- One sheet of a servo motor's stator: carries the flux of nine coils, one to a tooth.
- 700,000 a year; 70 bonded sheets make a 35 mm stack.
- Datum: motor axis.
- Housing: 62 mm aluminium bore, heated and shrunk over the stack. Warm running takes back 0.05 mm of the grip, tolerances 0.03 mm.
- Rotor: 29.1 mm across, six poles, up to 8,000 rpm, so 400 Hz in the iron.
- Flux: 0.30 mWb per tooth over the stack.
- Coils: 134 turns of 0.425 mm wire each, wound in place through the slot openings.
- Moulded end rings: three 2 mm pegs at radius 27.5 mm, 120° apart, on tooth centre lines. Moulding shrinkage can shift them radially by up to 0.3 mm.

With 700,000 sheets a year, a progressive die is the way to make them. I use 0.5 mm M400-50A. Thinner sheet would lose less at 400 Hz, but would need more sheets for the same stack.

The outside is 62.1 mm, so 0.02 mm of grip remains after heat and tolerances. The 30 mm bore leaves 0.45 mm beside the rotor.

Teeth 6 mm wide carry 0.30 mWb over 6 x 35 mm, which is 1.43 T. The yoke is about 3.5 mm at the slot corners and carries roughly half that flux. Slot openings of 2.2 mm let the wire in.

Each tooth has a radial slot, 2.1 x 2.6 mm, at its root. The flanks centre the end ring's pegs, and the length takes up the shrinkage. It sits where the flux divides to left and right.

CAD program (CadQuery, mm):

```python
"""Lamination."""

from math import atan2, cos, degrees, hypot, radians, sin
import cadquery as cq

SHEET_T = 0.5
STATOR_D, STATOR_SHRINK, STATOR_BORE = 62, 0.1, 30  # heat takes 0.05 of the shrink and tolerances 0.03; the rest holds 60 N m
TEETH = 9
TOOTH_PITCH = 360 / TEETH
TOOTH_W, TOOTH_X, YOKE_X, YOKE_Y = 6, 16.3, 26.5, 7.5
SLOT_GAP, TIP_T, SLOT_R = 2.2, 0.8, 0.5
PEG_R = 27.5
PEG_SLOT_W, PEG_SLOT_L = 2.1, 2.6  # radial slots: their flanks centre and clock the end ring, their length takes up its shrinkage


def polar(r, angle):
    return r * cos(radians(angle)), r * sin(radians(angle))


def turned_by(point, angle):
    return polar(hypot(*point), degrees(atan2(point[1], point[0])) + angle)


def outline(corners, height):
    """A prism of the given height through corners (x, y, radius)."""
    prism = cq.Workplane("XY").polyline([corner[:2] for corner in corners]).close().extrude(height)
    for x, y, radius in corners:
        prism = prism.edges(cq.selectors.NearestToPointSelector((x, y, height / 2))).fillet(radius)
    return prism


TIP = (STATOR_BORE / 2 + TIP_T, -SLOT_GAP / 2)
SLOT_WALL = [turned_by(p, -TOOTH_PITCH / 2) for p in ((TOOTH_X, TOOTH_W / 2), (YOKE_X, TOOTH_W / 2), (YOKE_X, YOKE_Y))]


def both_walls(side):
    return side + [(x, -y, *rest) for x, y, *rest in side[::-1]]


SLOT = both_walls([(STATOR_BORE / 2 - 1.5, TIP[1], 0.4), (*TIP, 0.3), *[(*p, SLOT_R) for p in SLOT_WALL]])

slot = outline(SLOT, SHEET_T).val()

lamination = (
    cq.Workplane("XY")
    .circle((STATOR_D + STATOR_SHRINK) / 2)
    .circle(STATOR_BORE / 2)
    .extrude(SHEET_T)
    .polarArray(PEG_R, 0, 360, TEETH)
    .slot2D(PEG_SLOT_L, PEG_SLOT_W)
    .cutThruAll()
)
for i in range(TEETH):
    lamination = lamination.cut(cq.Workplane(obj=slot.rotate((0, 0, 0), (0, 0, 1), (i + 0.5) * TOOTH_PITCH)))

result = lamination
```
